- The upright on the lock side of a glazed cabinet door, 740 mm high. Top and bottom rails of the same section meet it at mitred corners.
- It holds one edge of a 4 mm toughened pane of about 4 kg, in a rubber channel that needs a slot 8 mm wide and 10 mm deep.
- Datum: the outer edge at mid-height. Two cam locks sit 21 mm in, 208 mm above and below. Their barrels are 19 mm, with flats 16 mm apart that must stop them turning.
- An opening of 5 by 42 mm through the front, 18 mm in and 3 mm up, is kept for an owner's padlock hasp. The hasp has to reach through the stile to a tab on the cabinet's post, 28 mm behind the stile's back.
- The door closes into a space 22 mm deep.
- The front is what customers see.
- 400 a year, from a section shared by all four sides of the door.

Four frame members share one section, so an extrusion die pays. The stile is 6063, sawn with 45 degree mitres, drilled in a jig, slotted on a router and powder coated.

The section is 44 by 22 mm with walls of 1.8 mm. The glass slot is in the inner edge, and five shallow flutes run down the front. Two screw ports lie 5.3 and 28.7 mm from the outer edge. At each corner, long screws pass through 4 mm holes in the stile into the rail's ports, so no corner pieces are needed.

Each lock gets a round 19.2 mm hole from the back. Only the front wall keeps the double-D, 16.2 mm across its flats, and that is what stops the barrel turning. The round holes end 30.6 mm in, so the wall behind the glass slot, which starts at 32.2 mm, stays whole. The hasp opening, 5 by 42 mm, goes straight through the front and back walls, between the two screw ports. Cut through the front wall only, it would let no hasp pass: the 1.8 mm back wall would shut its way to the tab.

CAD program (FreeCAD, mm):

```python
"""Lock stile."""

import FreeCAD as App
import Part
from FreeCAD import Vector

X = Vector(1, 0, 0)
Y = Vector(0, 1, 0)
Z = Vector(0, 0, 1)
BOTH = (1, -1)

PILOT, CLEAR = 2.7, 4                       # for the 3.5 tapping screws at the door's corners
DOOR_DEEP = 22
SLOT = 8
SLOT_DEEP = 10
HASP_Z, HASP_SLOT = 1321, (5, 42)
DOOR_HALF, DOOR_LOW, DOOR_HIGH, STILE, STILE_WALL, STILE_PORTS = 347, 948, 1688, 44, 1.8, (5.3, 28.7)
DOOR_MIDDLE = (DOOR_LOW + DOOR_HIGH) / 2
FLUTES, FLUTE_PITCH, FLUTE_WIDE, FLUTE_DEEP = 5, 7, 1.6, 0.4
LOCK_X = -326
LOCK_Z = (1110, 1526)
LOCK_BARREL = 19
LOCK_FLATS = 16


def prism(points, way):
    """A closed polygon, extruded along way."""
    return Part.Face(Part.makePolygon(points + points[:1])).extrude(way)


def double_d(at, play, depth):
    """A cam lock's barrel, or with play its hole, from the front to depth behind it."""
    x, z = at
    wide, high = 2 * LOCK_BARREL, LOCK_FLATS + play
    barrel = Part.makeCylinder((LOCK_BARREL + play) / 2, depth, Vector(x, 0, z), Y)
    return barrel.common(Part.makeBox(wide, depth, high, Vector(x - wide / 2, 0, z - high / 2)))


def slot(at, wide, high, depth):
    """An upright slot with round ends, from the front to depth behind it."""
    x, z = at
    r = wide / 2
    h = high / 2 - r
    a, b = Vector(x - r, 0, z + h), Vector(x + r, 0, z + h)
    c, d = Vector(x + r, 0, z - h), Vector(x - r, 0, z - h)
    sides = [Part.Arc(a, Vector(x, 0, z + h + r), b), Part.LineSegment(b, c),
             Part.Arc(c, Vector(x, 0, z - h - r), d), Part.LineSegment(d, a)]
    return Part.Face(Part.Wire([s.toShape() for s in sides])).extrude(Y * depth)


def holes(points, way, diameter, depth):
    """Round holes, from each point to depth along way."""
    return [Part.makeCylinder(diameter / 2, depth, p, way) for p in points]


def door_extrusion(length):
    """x runs from the frame's outer edge to the glass slot; the front is fluted."""
    w, near, far = STILE_WALL, (DOOR_DEEP - SLOT) / 2, (DOOR_DEEP + SLOT) / 2
    flutes = [(STILE / 2 + FLUTE_PITCH * (k - (FLUTES - 1) / 2) + s * FLUTE_WIDE / 2, FLUTE_DEEP * (s == 0))
              for k in range(FLUTES) for s in (-1, 0, 1)]
    outer = [(0, 0), *flutes, (STILE, 0), (STILE, near), (STILE - SLOT_DEEP, near), (STILE - SLOT_DEEP, far), (STILE, far),
             (STILE, DOOR_DEEP), (0, DOOR_DEEP)]
    neck = STILE - SLOT_DEEP - w
    room = [(w, w), (STILE - w, w), (STILE - w, near - w), (neck, near - w), (neck, far + w), (STILE - w, far + w),
            (STILE - w, DOOR_DEEP - w), (w, DOOR_DEEP - w)]
    low = -length / 2

    bar = prism([Vector(x, y, low) for x, y in outer], Z * length)
    corners = []
    for e in bar.Edges:
        c = e.CenterOfMass
        if (abs(c.z) < 0.01 and min(abs(c.x), abs(c.x - STILE)) < 0.01
                and min(abs(c.y), abs(c.y - DOOR_DEEP)) < 0.01):
            corners.append(e)
    bar = bar.makeFillet(1, corners)

    # the outline less its room, with a screw port at each of the points
    ports = [Vector(a, DOOR_DEEP / 2, low) for a in STILE_PORTS]
    void = prism([Vector(x, y, low) for x, y in room], Z * length)
    void = void.cut(holes(ports, Z, PILOT + 5, length))
    return bar.cut(void).cut(holes(ports, Z, PILOT, length))


def frame_member(length):
    """A length of the door's extrusion, mitred at both ends."""
    half = length / 2
    mitred = prism([Vector(-1, -1, -half - 1), Vector(STILE + 1, -1, STILE + 1 - half),
                    Vector(STILE + 1, -1, half - STILE - 1), Vector(-1, -1, half + 1)], Y * (DOOR_DEEP + 2))
    return door_extrusion(length).common(mitred)


STILE_CORNER_HOLES = [Vector(0, DOOR_DEEP / 2, s * (DOOR_HIGH - DOOR_MIDDLE - a)) for a in STILE_PORTS for s in BOTH]
STILE_LOCKS = [(DOOR_HALF + LOCK_X, z - DOOR_MIDDLE) for z in LOCK_Z]
STILE_LOCK_HOLES = [Vector(x, DOOR_DEEP, z) for x, z in STILE_LOCKS]
STILE_HASP = (DOOR_HALF + LOCK_X - 3, HASP_Z - DOOR_MIDDLE)

stile = frame_member(DOOR_HIGH - DOOR_LOW)
stile = stile.cut(holes(STILE_CORNER_HOLES, X, CLEAR, STILE - SLOT_DEEP))
stile = stile.cut(holes(STILE_LOCK_HOLES, -Y, LOCK_BARREL + 0.2, DOOR_DEEP - STILE_WALL))
for at in STILE_LOCKS:
    stile = stile.cut(double_d(at, 0.2, STILE_WALL))
# a slot through both walls for a padlock hasp, which is not fitted
stile = stile.cut(slot(STILE_HASP, HASP_SLOT[0], HASP_SLOT[1], DOOR_DEEP))

result = stile.removeSplitter()
Part.show(result)
```
